A pallet stacker's fork carriage hangs on one chain, and this bracket joins the two: it is welded to the carriage's upright back plate and holds the chain's M16 anchor 110 mm in front of it. The pull is 16 kN in normal work and 25.4 kN at the pump's relief pressure. As the carriage climbs it passes a fixed lift cylinder whose axis stands 72 mm to one side of the anchor, level with it; all that is mounted on the cylinder stays within 50 mm of that axis sideways and 49 toward the back plate. 300 a year.

I cut it from 25 mm S355 plate and weld it level, with its edge against the back plate, so the chain bends it across its thickness.

The cylinder dictates the outline. Beside it, the edge stays 54 mm from its axis. Toward the back plate the lug widens only from 52 mm behind the anchor, which passes the cylinder's fittings by 3 mm. That makes an inner corner, rounded by 10, where just 82 mm of width is left. There, 25.4 kN × 50 mm on 82 × 25 gives about 150 MPa, the highest stress in the piece, and about 95 in normal work.

Behind the corner the lug spreads to 188 mm at the weld. The moment has doubled by then, but the stress is no higher, at 143 MPa, and the weld gets its length.

A plain 17.5 mm hole takes the anchor, whose nuts bear on both faces. One flat laser cut does it all.

CAD program (CadQuery, mm):

```python
"""Chain lug. Own origin: the anchor. It passes the centre cylinder, its steady and the gussets of its seat."""

import cadquery as cq

CLEAR = {3: 3.4, 4: 4.5, 5: 5.5, 6: 6.6, 8: 9, 10: 11, 12: 13.5, 16: 17.5}
CENTRE_X = -20
SEAT_HALF = 50
CHAIN_Y = 72
CHAIN_LUG_Z = (145, 170)
CHAIN_LUG_GAP = 4
BACK_X = (-150, -130)

back, side = BACK_X[1] - CENTRE_X, CHAIN_Y - SEAT_HALF - CHAIN_LUG_GAP
lug = (
    cq.Workplane("XY")
    .polyline([(back, -88), (19, -28), (19, side), (-52, side), (-52, 70), (back, 100)])
    .close()
    .extrude(-(CHAIN_LUG_Z[1] - CHAIN_LUG_Z[0]))
    .edges("|Z and (not <X)")
    .fillet(10)
    .faces(">Z")
    .workplane(origin=(0, 0, 0))
    .hole(CLEAR[16])
)

result = lug
```
